- Job: the side member along the top of a delivery robot's welded steel frame. It carries one edge of the removable deck.
- Datum: the rail's front end, with lengths measured rearward.
- Five cross members, 30 mm high and wide, butt on its inner side with their middles at 15, 135, 325, 650 and 885 mm. Tops must be level.
- The deck is held by M6 screws from above at 70, 355, 600 and 820 mm. It comes off at every service.
- Load: 2.45 kN at worst (100 kg at 2.5 g over bumps), all on one rail midway between the cross members at 325 and 650.
- Rain and spray reach it.
- 300 a year.

The rail has to be level with 30 mm cross members and weld to them, so I use the same stock: 30 x 30 x 2 mm square tube in S235. Sawn to 900 mm, it ends flush with the outer faces of the first and last cross member.

Midway in the 325 mm span the load makes 2,450 × 325/4 = 199 N m. Even if a screw hole lay just there, the section would keep about 1,430 mm³, so the stress is about 140 MPa, against a yield stress of 235.

A 2 mm wall is too thin for M6 threads that are used at every service. The top wall therefore gets four 9 mm holes for steel rivet nuts. They are drilled in the welded frame, to the deck's pattern, so that weld shrinkage doesn't shift them. There is also a 4 mm hole in the underside. Powder coating keeps rust off the outside. It hardly reaches the inside, where water gets in through the open ends, so once the frame is coated and the rivet nuts are set, cavity wax is sprayed in from both ends.

CAD program (FreeCAD, mm):

```python
"""Top rail. The origin is the tube's middle, 450 mm behind its front end; x points to the rear, z up."""

import FreeCAD as App
import Part
from FreeCAD import Vector

X, Y, Z = Vector(1, 0, 0), Vector(0, 1, 0), Vector(0, 0, 1)
RIVET_NUT_D = 9
TUBE = 30
TUBE_WALL = 2
BAY_FRONT_Y = -135
BAY_REAR_Y = 190
REAR_CROSS_Y = 425
FOOT_Y = -385
FOOT_BOLTS_Y = 120
TOP_CROSS_YS = (FOOT_Y - FOOT_BOLTS_Y / 2, FOOT_Y + FOOT_BOLTS_Y / 2, BAY_FRONT_Y, BAY_REAR_Y, REAR_CROSS_Y)
TOP_RAIL_Y = (TOP_CROSS_YS[0] + REAR_CROSS_Y) / 2
DECK_SCREW_YS = (-390, -105, 140, 360)


def rounded_bar(size, radius, length):
    """A square bar along x, centred on the origin, with its long edges rounded."""
    bar = Part.makeBox(length, size, size, Vector(-length / 2, -size / 2, -size / 2))
    return bar.makeFillet(radius, [e for e in bar.Edges if abs(e.Length - length) < 1e-6])


length = REAR_CROSS_Y - TOP_CROSS_YS[0] + TUBE
top = [y - TOP_RAIL_Y for y in DECK_SCREW_YS]

part = rounded_bar(TUBE, 2 * TUBE_WALL, length)
part = part.cut(rounded_bar(TUBE - 2 * TUBE_WALL, TUBE_WALL, length))
for x in top:
    part = part.cut(Part.makeCylinder(RIVET_NUT_D / 2, TUBE, X * x, Z))
part = part.cut(Part.makeCylinder(4 / 2, TUBE, Vector(0, 0, -TUBE), Z))

result = part
Part.show(result)
```
